When a breaker detects earth leakage, a small mains-fed solenoid trips it. The solenoid's coil needs a former, which also guides the moving armature.

- Winding: 1,400 turns of 0.1 mm enamelled copper wire, about 78 ohms. It is fed from 230 V, only until the contacts open.
- Armature: a steel rod 4.5 mm across that slides in from one end with a 2.6 mm stroke.
- Fixed core: steel, reaches 6.2 mm into the other end. Its first 2.7 mm there is 4.83 mm across, knurled and pressed in; the rest is 4.7 mm across.
- Steel frame: two legs 14.1 mm apart enclose the ends, and its back lies 5.65 mm from the axis.
- Case: side walls 10.1 mm apart, centred on the axis.
- The winding must stay insulated from armature, core and frame.
- Production: 500,000 a year.

Coil, armature and frame compete for a space 10.1 mm wide, so the tube wall is the size to settle first. The bore is 4.8 mm: 0.15 mm a side round the armature, and slightly tight on the 4.83 mm core. A 0.8 mm wall insulates the coil from both and brings the tube to 6.4 mm.

The 10 mm flanges then leave a winding space 12 mm long and 1.8 mm deep, 21.6 mm². The copper of 1,400 turns takes 1,400 x 0.00785 = 11 mm², about half, which leaves room for enamel and uneven layers.

The overall length of 14 mm slips between the frame's legs with 0.1 mm to spare. The flanges are 1 mm thick at the tube and thin slightly towards the rim, so the mould halves release them.

It is injection moulded in flame-retardant, glass-filled PBT, which insulates and withstands a briefly hot coil. The mould parts through the axis, and a core pin from each end forms the bore.

The part in FreeCAD (millimetres):

```python
"""Bobbin. The armature slides in one end of its bore, and the fixed core sits in the other"""

import FreeCAD as App
import Part
from FreeCAD import Vector

BOBBIN_L = 14
BOBBIN_D = 10
BOBBIN_CORE = 6.4
FLANGE = 1
ARMATURE_D = 4.5
BOBBIN_BORE = ARMATURE_D + 0.3


def spun(profile):
    """A round piece from its half section (radius, height)."""
    points = [Vector(r, 0, z) for r, z in profile]
    face = Part.Face(Part.makePolygon(points + points[:1]))
    return face.revolve(Vector(0, 0, 0), Vector(0, 0, 1), 360)


rim, core, bore = BOBBIN_D / 2, BOBBIN_CORE / 2, BOBBIN_BORE / 2

result = spun([(bore, 0), (rim, 0.06), (rim, FLANGE - 0.05), (core, FLANGE), (core, BOBBIN_L - FLANGE), (rim, BOBBIN_L - FLANGE + 0.05), (rim, BOBBIN_L - 0.06),
             (bore, BOBBIN_L)])
Part.show(result)
```
